Four of these legs hold up the camera mast of an outdoor patrol robot, so 240 are needed a year. They stand on a 70 mm square, on the flat tops of two steel rails 25.4 mm wide, and carry a round steel plate, 152 mm across, whose underside lies 286.8 mm above the rails. Two cable glands pass through the plate, 20 mm either side of its centre along the rails, and their nuts, 37 mm over the corners, need room between the legs. The mast's six M8 screws are tapped through the plate on a 124 mm circle, and four of them pass 2 mm from the legs' front and rear faces. A ledge for the bodywork joins the rear faces of the two rear legs, 32 to 41 mm above the rails. The worst load is 300 N from any side, acting 937 mm above the rails, in rain and road dirt.

The legs join steel to steel for good, so I weld them, and S235 square tube needs only a saw cut at each end. I take 25.4 mm tube: it is as wide as the rail under it, and it leaves 44.6 mm between the legs for the 37 mm gland nuts. A 3 mm weld round the top of a leg would run into the thread of the M8 screw beside it, so those four holes are drilled and tapped after welding.

The load makes 300 × 0.937 = 281 Nm at the foot. The worst direction is along the diagonal, where two legs 99 mm apart take it as 2.8 kN of push and pull. With a 3 mm wall the section is 256 mm², so that is 11 MPa. Each leg also bends under its quarter of the side load, 75 N over half its height, which adds about 8 MPa. That is far below the 235 MPa of the steel, and the 3 mm wall is easy to weld without burning through.

The length is 286.8 mm with square ends. There are no holes: the ledge is welded to the flat rear faces. The leg is powder coated with the frame.

The part in CadQuery (millimetres):

```python
"""Mast post. It lies along x with its middle at the origin; on the robot x points up, and the end at -x stands on the rail."""

import cadquery as cq

MAST_FOOT_Z = 747
COLLAR_T = 4
MAST_GASKET_T = 2
TUBE = 25.4
TUBE_WALL = 3
TUBE_R = 4
HIGH_Z = 432
HIGH_TOP = HIGH_Z + TUBE / 2
MAST_PLATE_T = 9.53
MAST_PLATE_Z = MAST_FOOT_Z - MAST_GASKET_T - COLLAR_T - MAST_PLATE_T


def box_tube(length, size=TUBE, wall=TUBE_WALL):
    bore = (
        cq.Workplane("XY")
        .box(length, size - 2 * wall, size - 2 * wall)
        .edges("|X")
        .fillet(TUBE_R - wall)
    )
    return cq.Workplane("XY").box(length, size, size).edges("|X").fillet(TUBE_R).cut(bore)


MAST_POST_L = MAST_PLATE_Z - HIGH_TOP

result = box_tube(MAST_POST_L)
```
